- The part is the rigid middle of a free-running roller on a Mecanum wheel; a rubber barrel is bonded round it.
- The barrel is 144 mm long, with a radius of 33 mm at the middle and 24.4 at the ends. At least 10 mm of rubber must remain, except at the rounded end edges.
- It turns on two 6900 bearings (10 x 22 x 6 mm), flush with the barrel's ends. Their outer rings turn with it.
- A fixed axle runs through, 13 mm thick between the bearings.
- Radial load up to 840 N, at worst at the middle, and 300 N along the axis at the tread; up to 750 rpm.
- Wet roads and salt.
- 960 a year.

With 24.4 mm of radius at the barrel's ends and 10 mm of rubber to keep, the core can be at most 28.8 mm thick. I make it 28, straight from end to end, which leaves 10.4 mm of rubber.

It is turned from 6061. The bore is 20 mm, so the 13 mm axle has 3.5 mm of air all round. Each end opens to a bearing seat of just under 22 mm, 6 deep, with a 0.5 mm lead-in. The seat is 0.008 mm smaller than the ring's nominal 22, so the turning outer ring is pressed in. That alone doesn't keep it from creeping: a ring may be 0.009 mm under size, and when both warm by 30 degrees the aluminium seat outgrows the steel ring by nearly 0.008 mm. So the rings are pressed in wet with retaining compound, which also keeps salt water out of the seat. The 1 mm step behind it sets the bearing's place and takes the push along the axis.

Bending is no concern: 840 N in the middle of 138 mm gives 29 N m, the push along the axis adds 5, and the 28 x 20 tube sees about 21 MPa. The outside stays bare for the rubber's bond. Both ends are alike, so it can go in either way round.

The part in CadQuery (millimetres):

```python
"""Roller core."""

import cadquery as cq

ROLLER_BEARING = (10, 22, 6)  # 6900
SEAT_FIT = -0.008
LEAD_IN = 0.5
ROLLER_LENGTH = 144
CORE_D, CORE_BORE = 28, 20

end, seat, width = ROLLER_LENGTH / 2, ROLLER_BEARING[1] + SEAT_FIT, ROLLER_BEARING[2]
core = (
    cq.Workplane("XY", origin=(0, 0, -end))
    .circle(CORE_D / 2)
    .circle(CORE_BORE / 2)
    .extrude(ROLLER_LENGTH)
    .faces(">Z")
    .workplane()
    .hole(seat, width)
    .faces("<Z")
    .workplane()
    .hole(seat, width)
    .faces("<Z or >Z")
    .edges(cq.selectors.RadiusNthSelector(0))
    .chamfer(LEAD_IN)
)

result = core
```
